Needed: a floor that ties together the two halves of a patrol robot's chassis, carries its battery sled and takes a jack. 20 a year.

Datum: x forward, z up from the floor, y = 0 in the middle; mm.
- Chassis plates end below at z 62, each in two feet, from x 65 to 140 in front and the same behind. Their edges are centred on y ±99.2, with M6 threads at x ±80 and ±130.
- The sled slides in from behind, its underside at z 62, and is screwed down only at its rear. In front it ends at x 150 in a tongue 50 wide and 4.76 thick, which reaches to x 184. The tongue must be held down and sideways, without tools.
- The battery on it weighs 10 kg and ends at x 155.
- Jacking: the whole robot, 83 kg, lifted under the middle.
- Nothing below z 55, for ground clearance.
- Spray and grit from below.

One folded sheet can be floor, cross-tie and catch at once. I use 3.04 mm 5052-H32, which bends without cracking and resists salt, cut by laser and bent once.

The floor is 288 x 218 and lies flat under both chassis plates, with eight 6.6 holes for their M6 screws. Its underside is at z 59.

In front a strip 112 wide runs on to x 168 and turns up into a lip 32 high, 10 mm clear of the battery. A window 51 wide goes through the bend and up to z 67.3. The tongue slides into it with 0.5 mm of play on each side and above, so the sled's front end is caught by pushing it home.

Jacking puts 814 N in the middle of a 198 mm span, a moment of 40 N m. The plates bear on the floor only at their feet, so I count 2 x 75 mm of its width: 175 MPa, nine tenths of the 193 MPa yield. That leaves little for a jolt, and a small jack head would load it harder. So an 18 mm plywood board as large as the floor belongs on the jack: it presses straight under the feet and spares the sheet. Below the screw heads, which stand out 3.3 mm, the board leaves 37 mm above the ground. That is too low for a trolley jack, so the jack must be a flat one, such as an air lifting cushion 25 mm thick when empty.

The model, in CadQuery:

```python
"""Battery tray. Ties the inner plates together and takes a jack. The window in its lip holds the tongue of the battery's sled down."""

import cadquery as cq

CLEAR = {3: 3.4, 4: 4.5, 5: 5.5, 6: 6.6, 8: 9}
SIDES = (-1, 1)  # right, left


def pairs(*points):
    """Each point on the right and on the left."""
    return [(x, side * y) for x, y in points for side in SIDES]


PLATE = 9.53
DECK_T = 4.76
STOUT = 3.04
INNER_Y = 104
PLATE_END, PLATE_LOW = 166, 62
FOOT_SCREWS = (-130, -80, 80, 130)
SLED_TOP = PLATE_LOW + DECK_T
TRAY_END, TRAY_LIP, TRAY_HALF = 168, 32, 56
TRAY_SCREWS = pairs(*[(x, INNER_Y - PLATE / 2) for x in FOOT_SCREWS])
TONGUE = 25
TONGUE_PLAY = 0.5

low = PLATE_LOW - STOUT
bend = 2.3 * STOUT  # outside radius; the inside one is 1.3 times the thickness

lipped = (
    cq.Workplane("XZ")
    .moveTo(0, low)
    .lineTo(TRAY_END - bend, low)
    .tangentArcPoint((TRAY_END, low + bend), relative=False)
    .lineTo(TRAY_END, low + TRAY_LIP)
    .lineTo(TRAY_END - STOUT, low + TRAY_LIP)
    .lineTo(TRAY_END - STOUT, low + bend)
    .tangentArcPoint((TRAY_END - bend, low + STOUT), relative=False)
    .lineTo(0, low + STOUT)
    .close()
    .extrude(TRAY_HALF, both=True)
)
floor = (
    cq.Workplane("XY", origin=(0, 0, low))
    .rect(2 * PLATE_END - 44, 2 * INNER_Y + 10)
    .extrude(STOUT)
    .edges("|Z")
    .fillet(10)
)
window = (
    cq.Workplane("XY", origin=(TRAY_END, 0, low))
    .rect(36, 2 * (TONGUE + TONGUE_PLAY))
    .extrude(SLED_TOP + TONGUE_PLAY - low)
    .edges("|Z")
    .fillet(2)
)
screws = (
    cq.Workplane("XY", origin=(0, 0, low))
    .pushPoints(TRAY_SCREWS)
    .circle(CLEAR[6] / 2)
    .extrude(5)
)

result = floor.union(lipped).cut(window).cut(screws)
```
